- Carries one sitter, 1,500 N, on a painted wooden chair; at least 430 mm wide.
- Datum: middle of the top front edge; x sideways, y rearward, z up.
- Two battens below, 45 mm wide, start at x = ±158, y = 26 and converge 9.5° each. Their undersurface contact is at z = -27.
- Each has a dovetail tongue: 8.9 high, 41.0 wide on top at the batten's start, widening 1 in 300 rearward, 14° flanks. It starts 14 mm along and ends at y = 460.
- Battens and seat stay fixed together just ahead of the back.
- The back's two prongs pass through: 112 by 24 mm, edges rounded 5, centres x = ±101, front face at y = 385, leaning 5° rearward. They swell 0.8 mm outward, and push forward with 1.5 kN each.
- Two 10 by 40 mm dowels, half in the seat, at x = ±60, y = 195, hold a stiffener.
- Humidity 35 to 60 per cent; 200 a year.

The battens run front to rear, so I lay the grain from side to side: they cross it and keep the plank flat. Edge-glued pine is light, and a CNC router cuts it from both faces.

At 27 mm thick, 18 mm is left above the 9 mm dovetail grooves. The grooves are open to the rear, so the tongues slide in. Pine moves in depth, about 1.8 mm over the 350 mm ahead of the back, so each groove runs 4 mm past the front of its tongue.

The mortises slope with the back. They are 114.5 mm long, which leaves 1.25 mm at each end for swelling, and 24.5 mm wide. The 0.5 mm of play in width lies behind the prong, since the front wall has to take its push. Their corners are rounded to match the prongs. The dowel holes are 21 mm deep, with 1 mm for glue.

The front is 480 mm wide and bowed 12 mm. The upper and lower edges are rounded to 10 mm, which is kind to the thighs and holds paint.

The part in OpenSCAD (millimetres):

```openscad
// Seat.

$fn = 96;
ARC_STEPS = 16; // along each corner of the outline
BOW_STEPS = 32; // along the front edge
EDGE_STEPS = 12; // around each rounded edge
EPS = 0.01;

RIGHT = 1;
LEFT = -1;
PLAY = 0.1; // on each face of a close wood fit
SEAT_W = 480;
SEAT_T = 27;
SEAT_BOW = 12;
SEAT_EDGE_R = 10;
SEAT_D = 460;
SEAT_CORNERS = [[SEAT_W / 2, SEAT_BOW, 25], [SEAT_W / 2, 75, 60], [184, 135, 100], [207, SEAT_D, 15]]; // x, y, radius
BATTEN_X = 158;
BATTEN_Y = 26;
TOE = 9.5;
// sliding dovetail
DOVETAIL_W = 41;
DOVETAIL_H = 9;
DOVETAIL_FLANK = 14;
DOVETAIL_Y = 14;
DOVETAIL_R = 15;
DOVETAIL_TAPER = 1 / 300;
GROOVE_ROOM = 4; // ahead of the tongue: the seat is fast at the back, and its front slides as it shrinks
// lean against the seat, and thickness
BACK_Y = 385;
BACK_LEAN = 5;
BACK_T = 24;
BACK_EDGE_R = 5;
PRONG_X = 101;
PRONG_W = 112;
MORTISE_L = PRONG_W + 2.5; // room for the board to swell
MORTISE_PLAY = 0.5; // all behind the prong: the painted lobes pass, and the seat's rear strip is only a backstop
CROSS_Y = 195;
DOWEL_D = 10;
DOWEL_L = 40;
DOWEL_X = 60;
DOWEL_HOLE_D = DOWEL_D + PLAY;
DOWEL_HOLE_L = DOWEL_L / 2 + 1;

// The bowed front edge is an arc about [0, BOW_R], BOW_END degrees to each side
BOW_R = (pow(SEAT_W / 2, 2) + pow(SEAT_BOW, 2)) / (2 * SEAT_BOW);
FRONT_R = SEAT_CORNERS[0][2];
BOW_END = asin((SEAT_W / 2 - FRONT_R) / (BOW_R - FRONT_R));

function polar(r, a) = r * [cos(a), sin(a)];

// Direction that faces out of the edge from a to b
function edge_normal(a, b) = atan2(a[0] - b[0], b[1] - a[1]);

// Corner i as [centre, radius, first angle, last angle]; the radius of a hollow corner is negative
function corner_arc(i) =
    let (
        p = SEAT_CORNERS[i],
        next = i < len(SEAT_CORNERS) - 1 ? SEAT_CORNERS[i + 1] : [-p[0], p[1]],
        a = edge_normal(SEAT_CORNERS[i - 1], p),
        b = edge_normal(p, next),
        r = sign(b - a) * p[2]
    )
    [[p[0], p[1]] - r * (polar(1, a) + polar(1, b)) / (1 + cos(b - a)), r, a, b];

CORNER_ARCS = concat(
    [[[SEAT_W / 2 - FRONT_R, BOW_R - (BOW_R - FRONT_R) * cos(BOW_END)], FRONT_R, BOW_END - 90, 0]],
    [for (i = [1 : len(SEAT_CORNERS) - 1]) corner_arc(i)]
);

// Seat outline, counterclockwise, moved inwards by inset
function seat_outline(inset) =
    let (
        front = [
            for (i = [1 : BOW_STEPS - 1])
                [0, BOW_R] + polar(BOW_R - inset, -90 + BOW_END * (2 * i / BOW_STEPS - 1))
        ],
        right = [
            for (arc = CORNER_ARCS, i = [0 : ARC_STEPS])
                arc[0] + polar(arc[1] - inset, arc[2] + (arc[3] - arc[2]) * i / ARC_STEPS)
        ],
        left = [for (i = [len(right) - 1 : -1 : 0]) [-right[i][0], right[i][1]]]
    )
    concat(front, right, left);

module seat_plank() {
    // Rounded edges as [inset, z], from the underside to the top
    steps = [for (i = [0 : EDGE_STEPS]) 90 * i / EDGE_STEPS];
    levels = concat(
        [for (a = steps) [SEAT_EDGE_R * (1 - sin(a)), -SEAT_T + SEAT_EDGE_R * (1 - cos(a))]],
        [for (a = steps) [SEAT_EDGE_R * (1 - cos(a)), -SEAT_EDGE_R * (1 - sin(a))]]
    );
    rings = [for (level = levels) [for (p = seat_outline(level[0])) [p[0], p[1], level[1]]]];
    n = len(rings[0]);
    top = (len(rings) - 1) * n;

    polyhedron(
        points = [for (ring = rings, p = ring) p],
        faces = concat(
            [[for (i = [0 : n - 1]) i]],
            [
                for (k = [0 : len(rings) - 2], i = [0 : n - 1])
                    let (j = (i + 1) % n)
                    [k * n + i, (k + 1) * n + i, (k + 1) * n + j, k * n + j]
            ],
            [[for (i = [n - 1 : -1 : 0]) top + i]]
        ),
        convexity = 4
    );
}

// From its rounded front end to beyond the seat's rear edge; width holds at the batten's nose
module dovetail(start, width) {
    height = DOVETAIL_H + EPS;
    hull()
        for (y = [start + DOVETAIL_R, SEAT_D + DOVETAIL_W], side = [RIGHT, LEFT])
            translate([side * ((width + y * DOVETAIL_TAPER) / 2 - DOVETAIL_R), y, -EPS])
                cylinder(h = height, r1 = DOVETAIL_R - height * tan(DOVETAIL_FLANK), r2 = DOVETAIL_R);
}

module groove() {
    dovetail(DOVETAIL_Y - GROOVE_ROOM, DOVETAIL_W);
}

module mortise() {
    depth = BACK_T + MORTISE_PLAY;
    rotate([-BACK_LEAN, 0, 0])
        linear_extrude(height = 4 * SEAT_T, center = true)
            translate([0, depth / 2])
                offset(r = BACK_EDGE_R)
                    square([MORTISE_L - 2 * BACK_EDGE_R, depth - 2 * BACK_EDGE_R], center = true);
}

module seat() {
    difference() {
        seat_plank();
        for (side = [RIGHT, LEFT]) {
            // Tapered dovetail groove, open to the rear
            translate([side * BATTEN_X, BATTEN_Y, -SEAT_T])
                rotate([0, 0, side * TOE])
                    groove();
            // Mortise for the back, and dowel hole for the cross piece
            translate([side * PRONG_X, BACK_Y, 0])
                mortise();
            translate([side * DOWEL_X, CROSS_Y, -SEAT_T - EPS])
                cylinder(h = DOWEL_HOLE_L + EPS, d = DOWEL_HOLE_D);
        }
    }
}

seat();
```
